- A robot's forearm rolls in an aluminium barrel on one crossed roller bearing, 230 mm outside and 30 mm wide. This part holds the bearing's outer ring in the barrel.
- Datum: the barrel's front face, about 274 mm across.
- The bearing's near face lies 55 mm inside, at the end of a 232 mm bore.
- The forearm's neck, 200 mm in diameter, turns inside the part. Its collar turns 19 mm in front of the datum.
- A 6 mm setting pin must pass from collar to barrel, parallel to the axis at radius 129.
- The forearm puts a moment of 3,100 N m on the bearing.
- The ring must always be gripped, whatever the tolerances of the lengths.
- Needed: 500 a year.

The ring sits deep, so the clamp is a flanged sleeve, turned from 6061 tube. Tube saves most of the boring for the 210 mm hole, which leaves 5 mm round the turning neck.

The sleeve is 55.2 mm long under its flange and the bore is 55 mm deep. The flange therefore stands 0.2 mm off the barrel, and the screws' force goes into the bearing ring.

Eighteen M8 screws on a 258 mm circle run down the middle of the barrel's wall. The moment loads the worst one with 4 × 3,100 / (18 × 0.258) = 2.7 kN. Their heads are sunk 8 mm, because the flange's outer face is only 3 mm from the turning collar. An 8 mm hole between two screws lets the setting pin through. The clamp is painted.

The part in build123d (millimetres):

```python
"""Bearing clamp."""

import math
from collections import namedtuple
from build123d import *

X, Y, Z, O = Vector(1, 0, 0), Vector(0, 1, 0), Vector(0, 0, 1), Vector(0, 0, 0)
SIDES = (1, -1)
CUT = Mode.SUBTRACT
P9 = 0.02
LEAD = 0.8
PITCH = {3: 0.5, 4: 0.7, 5: 0.8, 6: 1, 8: 1.25, 10: 1.5, 12: 1.75, 16: 2, 20: 2.5}
CLEARANCE = {3: 3.4, 4: 4.5, 5: 5.5, 6: 6.6, 8: 9, 10: 11, 12: 13.5, 16: 17.5, 20: 24}
COUNTERBORE = {5: 10, 6: 11, 8: 15, 10: 18, 12: 20, 16: 26}
KEYS = {15: (5, 5, 3), 20: (6, 6, 3.5), 22: (6, 6, 3.5), 30: (8, 5, 3.1), 35: (10, 8, 5)}
MASTER_D = 6
Holes = namedtuple("Holes", "spots out d depth kind through pitch", defaults=("drill", True, None))  # kind: drill, sink, tap or ream
Round = namedtuple("Round", "outside inside", defaults=((),))  # a turned piece: two lines of (radius, z)


class Bolts(namedtuple("Bolts", "spots out m length grip")):
    """A group of screws: the spots under their heads, the way the heads face, thread, length and what they clamp."""

    def clear(self, sunk=0):
        sinks = [Holes([p + self.out * sunk for p in self.spots], self.out, COUNTERBORE[self.m], sunk, "sink", False)] if sunk else []
        return [Holes([p + self.out * sunk for p in self.spots], self.out, CLEARANCE[self.m], self.grip + sunk), *sinks]

    def tapped(self, through=None):
        depth = through or math.ceil(self.length - self.grip + 2 * PITCH[self.m])
        return Holes([p - self.out * self.grip for p in self.spots], self.out, self.m, depth, "tap", bool(through))

    def on(self, frame):
        return self._replace(spots=[spot(frame, p) for p in self.spots], out=way(frame, self.out))


def spigot(d):
    return d - round(0.01 * math.sqrt(d), 2)


def spot(frame, *p):
    return (frame * Pos(*p)).position


def way(frame, *v):
    return spot(frame, *v) - frame.position


def polar(r, degrees):
    return r * math.cos(math.radians(degrees)), r * math.sin(math.radians(degrees))


def circle_of(at, axis, pcd, angles, first=0):
    """Spots on a bolt circle about X, Y or Z: a number of them evenly spaced, or at the angles listed."""
    u, v = (Y, Z) if abs(axis.X) else (X, Z) if abs(axis.Y) else (X, Y)
    angles = [first + 360 * k / angles for k in range(angles)] if isinstance(angles, int) else angles
    return [at + u * polar(pcd / 2, a)[0] + v * polar(pcd / 2, a)[1] for a in angles]


def outline(circles, inset=0):
    """Lines and arcs round circles (x, y, radius), anticlockwise; a negative radius is a hollow."""
    rings = [(Vector(x, y), r - inset) for x, y, r in circles]
    normals = []
    for (a, ra), (b, rb) in zip(rings, rings[1:] + rings[:1]):
        angle = math.atan2((b - a).Y, (b - a).X) - math.acos((ra - rb) / (b - a).length)
        normals.append(angle)
    edges = []
    for k, (c, r) in enumerate(rings):
        on = lambda angle, c=c, r=r: c + Vector(math.cos(angle), math.sin(angle)) * r
        sweep_ = (normals[k] - normals[k - 1]) % math.tau - (math.tau if r < 0 else 0)
        if abs(r * sweep_) > 1e-6:
            edges.append(Edge.make_three_point_arc(on(normals[k - 1]), on(normals[k - 1] + sweep_ / 2), on(normals[k])))
        edges.append(Edge.make_line(on(normals[k]), on(normals[k], *rings[(k + 1) % len(rings)])))
    return Wire(edges)


def across(axis, level):
    """The sketch plane across an axis: (y, z) across X, (x, z) across Y, (x, y) across Z."""
    return Plane.YZ.offset(level) if axis == X else Plane.XZ.offset(-level) if axis == Y else Plane.XY.offset(level)


def prism(circles, axis, start, end, inset=0):
    return Solid.extrude(Face(across(axis, start) * outline(circles, inset)), axis * (end - start))


def spun(points, axis=Z, at=O):
    """A solid of revolution from its half section of (radius, height)."""
    section = Face(Wire.make_polygon([(r, 0, z) for r, z in points]))
    return Solid.revolve(Plane(at, z_dir=axis) * section, 360, Axis(at, axis))


def steps(z, *sizes, lead=LEAD, bore=False):
    """The line of a shaft or bore from z through (diameter, up to z) steps, with its outer corners chamfered."""
    s, line = -1 if bore else 1, []
    for k, (d, top) in enumerate(sizes):
        low, high = (lead if j in (-1, len(sizes)) or s * (d - sizes[j][0]) > 3 * lead else 0 for j in (k - 1, k + 1))
        line += [(d / 2 - s * low, z)] * bool(low) + [(d / 2, z + low), (d / 2, top - high)] + [(d / 2 - s * high, top)] * bool(high)
        z = top
    return line


def bores(z, *sizes, lead=LEAD):
    return steps(z, *sizes, lead=lead, bore=True)


def half_section(shape):
    inside = list(shape.inside) or [(0, shape.outside[0][1]), (0, shape.outside[-1][1])]
    return Face(Wire.make_polygon([(r, 0, z) for r, z in [*shape.outside, *inside[::-1]]]))


def tap_drill(holes):
    """Diameter and depth of the hole under a thread."""
    pitch = holes.pitch or PITCH[holes.d]
    return {8: 6.8, 12: 10.2}.get(holes.d, holes.d - pitch), holes.depth + (0 if holes.through else math.ceil(2 * pitch))


def drill(*groups):
    for h in groups:
        end = -h.depth - h.through
        line = [(h.d / 2, 1), (h.d / 2, end)]
        if h.kind == "tap" and not h.through:
            core, deep = tap_drill(h)
            line += [(core / 2, end), (core / 2, -deep)]
        add([spun([(0, 1), *line, (0, line[-1][1])], h.out, p) for p in h.spots], mode=CUT)


def key_seat(k):
    width, _, depth = KEYS[k.shaft]
    add(prism([(0, k.z + s * (k.length - width) / 2, (width - P9) / 2) for s in SIDES], X, k.shaft / 2 - depth, k.shaft), mode=CUT)


CORD, SQUEEZE, GROOVE_W = 3, 0.6, 4  # O-rings


def spigot_groove(g):
    root = g.d / 2 - CORD + SQUEEZE
    add(spun([(root, g.z - GROOVE_W / 2), (g.d, g.z - GROOVE_W / 2), (g.d, g.z + GROOVE_W / 2), (root, g.z + GROOVE_W / 2)]), mode=CUT)


def turned(shape, *holes, groove=None, keyways=()):
    with BuildPart() as piece:
        revolve(half_section(shape), Axis.Z)
        if groove:
            spigot_groove(groove)
        for k in keyways:
            key_seat(k)
        drill(*holes)
    return piece.part


Bearing = namedtuple("Bearing", "name bought d outside width cup cone race", defaults=(None, None, None))
ROLL_BEARING = Bearing("Roll bearing", "crossed roller bearing 150 x 230 x 30, split outer ring, sealed, 156 kN and 14,700 N m static", 150, 230, 30, race=186)
BARREL_FRONT = -110
BARREL_D = 280
ROLL_FACE, CLAMP_BORE, CLAMP_T, CLAMP_PCD = -25, 232, 16, 258
NIP = 0.2  # the gap under the clamp's flange: more than the lengths scatter together, so that the clamp always bears on the ring
ROLL_BEARING_X = ROLL_FACE - ROLL_BEARING.width
BEARING_CLAMP = Round(steps(BARREL_FRONT - ROLL_BEARING_X, (spigot(CLAMP_BORE), NIP), (BARREL_D, CLAMP_T), lead=1.5), bores(BARREL_FRONT - ROLL_BEARING_X, (210, CLAMP_T)))
CLAMP_BOLTS = Bolts(circle_of(Z * CLAMP_T / 2, Z, CLAMP_PCD, 18, 10), Z, 8, 25, CLAMP_T / 2)
ROLL_MASTER = -Y * CLAMP_PCD / 2
CLAMP_HOLES = [*CLAMP_BOLTS.clear(CLAMP_T / 2), Holes([Vector(ROLL_MASTER.Y, 0, CLAMP_T)], Z, MASTER_D + 2, CLAMP_T)]

result = turned(BEARING_CLAMP, *CLAMP_HOLES)
```
